Operators of our laser welding head change its protective glass often, with gloves on. The glass needs a carrier that slides in from the front and comes out with it.

The slot is 34 mm wide and 15 mm high, and its rear wall is 18 mm behind the beam, with 5 mm radii in its two corners. The housing's front face is 24 mm ahead of the beam and 50 mm wide, with two M3 threads 21 mm to each side, 8 mm above the slot's floor. A ramp at the slot's mouth helps the seal in.

The glass is 28 mm across and 3 mm thick. On it lies a PTFE face seal, 28.2 mm outside and 1.9 mm high when free, which must end up pressed to 1.6 mm against the slot's roof. It should come out with the carrier. Keep 22 mm clear for the beam. The nozzle below is hot. 200 a year.

Seal height sets the main size. With the carrier 14.8 mm high there is 0.2 mm above it. A seat 4.4 mm deep holds the 3 mm glass and leaves 1.4 mm, so the seal has 1.6 mm in all.

I mill it from 6061-T6, which stands the heat beside the nozzle. The seat is 28.1 mm across, so the seal sits tight and comes out with the glass. The 22 mm beam hole leaves a 3 mm ledge underneath.

The body is 33.6 mm wide, with 0.2 mm of play on each side. Near the front it narrows to 28 mm. There the 2.4 mm corner radii left by the cutter stay inside the slot, and the front bar lies flat on the housing.

That bar is 5 mm thick and 56 mm long. Its ends stand 3 mm out on either side of the housing, for finger and thumb. Two 3.4 mm holes take the screws.

The model, in CadQuery:

```python
"""Window drawer. The ends of its bar stand out beside the housing, for finger and thumb."""

import cadquery as cq

CLEAR = {3: 3.4, 4: 4.5, 5: 5.5, 6: 6.6, 8: 9, 10: 11}

HEAD_DEEP = 24
WINDOW_SLOT, WINDOW_HALF, WINDOW_BACK = 15, 17, -18
WINDOW_CLEAR, WINDOW_GLASS, WINDOW_GLASS_H = 22, 28, 4.4
WINDOW_BAR, WINDOW_GRIP = 5, 28
WINDOW_SCREW_Y, WINDOW_SCREW_Z = 21, 8

DRAWER_H, DRAWER_PLAY = WINDOW_SLOT - 0.2, 0.2
DRAWER_FRONT = HEAD_DEEP + WINDOW_BAR
DRAWER_SHAPE = [
    (WINDOW_BACK + 1, DRAWER_PLAY - WINDOW_HALF),
    (HEAD_DEEP - 10, DRAWER_PLAY - WINDOW_HALF),
    (HEAD_DEEP - 7, 3 - WINDOW_HALF),
    (HEAD_DEEP, 3 - WINDOW_HALF),
    (HEAD_DEEP, -WINDOW_GRIP),
    (DRAWER_FRONT, -WINDOW_GRIP),
]
DRAWER_SHAPE += [(x, -y) for x, y in DRAWER_SHAPE[::-1]]

part = cq.Workplane("XY").polyline(DRAWER_SHAPE).close().extrude(DRAWER_H)

# rounded corners: shoulders, roots of the bar, back, ends of the bar
shoulders = cq.selectors.BoxSelector(
    (HEAD_DEEP - 11, -WINDOW_HALF, 0), (HEAD_DEEP - 6, WINDOW_HALF, DRAWER_H)
)
bar_roots = cq.selectors.BoxSelector(
    (HEAD_DEEP - 1, -WINDOW_HALF, 0), (HEAD_DEEP + 1, WINDOW_HALF, DRAWER_H)
)
part = part.edges("|Z").edges(shoulders).fillet(3)
part = part.edges("|Z").edges(bar_roots).fillet(2.4)
part = part.edges("|Z").edges("<X").fillet(5)
part = part.edges("|Z").edges(">X").fillet(1.5)

# window seat and beam way
part = (
    part.faces(">Z")
    .workplane(origin=(0, 0, 0))
    .cboreHole(WINDOW_CLEAR, WINDOW_GLASS + 0.1, WINDOW_GLASS_H)
)

# screw holes
part = (
    part.copyWorkplane(cq.Workplane("YZ", origin=(DRAWER_FRONT, 0, WINDOW_SCREW_Z)))
    .pushPoints([(-WINDOW_SCREW_Y, 0), (WINDOW_SCREW_Y, 0)])
    .hole(CLEAR[3], WINDOW_BAR + 1)
)

result = part
```
